The coil that balances the load in an analytical balance hangs in the field of an 18 × 12 mm disc magnet, and this part carries the magnet and returns its flux round the coil. Measured up from the frame's beam, on the magnet's axis, the beam has a reamed 10 mm hole 3 mm deep and an M4 screw from below; the magnet stands at 5.5 mm; a 20 mm pole plate reaches from 17 to 22 mm; the coil, 25.2 mm across, moves 0.13 mm up and down round it; a lever 12 mm wide passes straight across from 26 to 32 mm; and a flat lid closes the top above the lever. A thermistor, 2 × 13 mm, must lie under the magnet, neighbours stand 19 mm from the axis in front and behind, and 3,000 are needed a year.

The pot must carry flux easily and hold the magnet true to the coil. Free-cutting steel 11SMnPb30 is magnetically soft and turns quickly, and nickel plating keeps rust out of the gap. The outside is 36 mm, 1 mm clear of the neighbours. The 26.4 mm bore leaves 0.6 mm round the coil. Even if all the flux of a 1.05 T magnet went through the 4.8 mm wall, it would see 1.05 × 254 / 470 = 0.57 T, well short of saturation.

A 10 mm spigot centres the pot on the frame, and a recess 0.5 mm deep centres the magnet in the 6 mm floor. A 2.1 mm hole drilled in from the side takes the thermistor.

The wall rises to 33 mm so that the lid clears the lever. A milled slot, 16 mm wide and 10 mm deep, lets the lever through. It stops 1 mm above the pole plate, so the wall facing the plate stays whole.

The part in build123d (millimetres):

```python
"""Magnet pot."""

from build123d import *

POT_D = 36
POT_BORE = 26.4
POT_H = 33
POT_FLOOR = 6
POT_SPIGOT = (10, 2)
POT_SLOT = (16, 10)
MAGNET_D = 18
RECESS = 0.5
BOND = 0.06
POT_LID_SCREWS = [(s * (POT_D + POT_BORE) / 4, 0) for s in (-1, 1)]
PROBE_D, PROBE_L, PROBE_Z = 2, 13, 3  # the thermistor lies in the pot's floor, under the magnet
HIGH = (Align.CENTER, Align.CENTER, Align.MAX)
DOWN = (0, 0, -1)
RIGHT = (1, 0, 0)
PITCH, TAP_ROOM = {2: 0.4, 3: 0.5, 4: 0.7, 6: 1}, 1.5  # ISO coarse threads; drilled depth beyond the thread


def outline(corners):
    """A face from corners (u, v) or (u, v, radius)."""
    clockwise = sum(a[0] * b[1] - a[1] * b[0] for a, b in zip(corners, corners[1:] + corners[:1])) < 0
    face = Face(Wire.make_polygon([c[:2] for c in corners[::-1 if clockwise else 1]]))
    for u, v, r in (c for c in corners if len(c) == 3):
        face = face.fillet_2d(r, [face.vertices().sort_by_distance((u, v, 0))[0]])
    return face


def bore(at, along, d, depth):
    return Solid.make_cylinder(d / 2, depth, Plane(at, z_dir=along))


def tapped(holes):
    """Tapped holes (mouth, way in, thread, depth) with the drilled room beyond their thread."""
    return [solid for at, way, d, depth in holes for solid in (bore(at, way, d, depth), bore(at, way, d - PITCH[d], depth + TAP_ROOM))]


def turned(profile):
    with BuildPart() as piece:
        with BuildSketch(Plane.XZ):
            add(outline(profile))
        revolve(axis=Axis.Z)
    return piece.part


SPIGOT_R, SEAT_R = POT_SPIGOT[0] / 2 - 0.015, (MAGNET_D + BOND) / 2
POT = [(2, -POT_SPIGOT[1]), (SPIGOT_R - 0.3, -POT_SPIGOT[1]), (SPIGOT_R, 0.3 - POT_SPIGOT[1]), (SPIGOT_R, 0), (POT_D / 2 - 0.5, 0), (POT_D / 2, 0.5), (POT_D / 2, POT_H - 0.3), (POT_D / 2 - 0.3, POT_H),
       (POT_BORE / 2, POT_H), (POT_BORE / 2, POT_FLOOR), (SEAT_R, POT_FLOOR), (SEAT_R, POT_FLOOR - RECESS), (2, POT_FLOOR - RECESS)]
POT_TAPS, PROBE_HOLE = [((x, y, POT_H), DOWN, 2, 5.5) for x, y in POT_LID_SCREWS], ((-POT_D / 2, 0, PROBE_Z), RIGHT, PROBE_D + 0.1, PROBE_L)

with BuildPart() as pot:
    add(turned(POT))
    with Locations((0, 0, POT_H)):
        Box(POT_SLOT[0], POT_D, POT_SLOT[1], align=HIGH, mode=Mode.SUBTRACT)
    add([*tapped(POT_TAPS), bore(*PROBE_HOLE)], mode=Mode.SUBTRACT)

result = pot.part
```
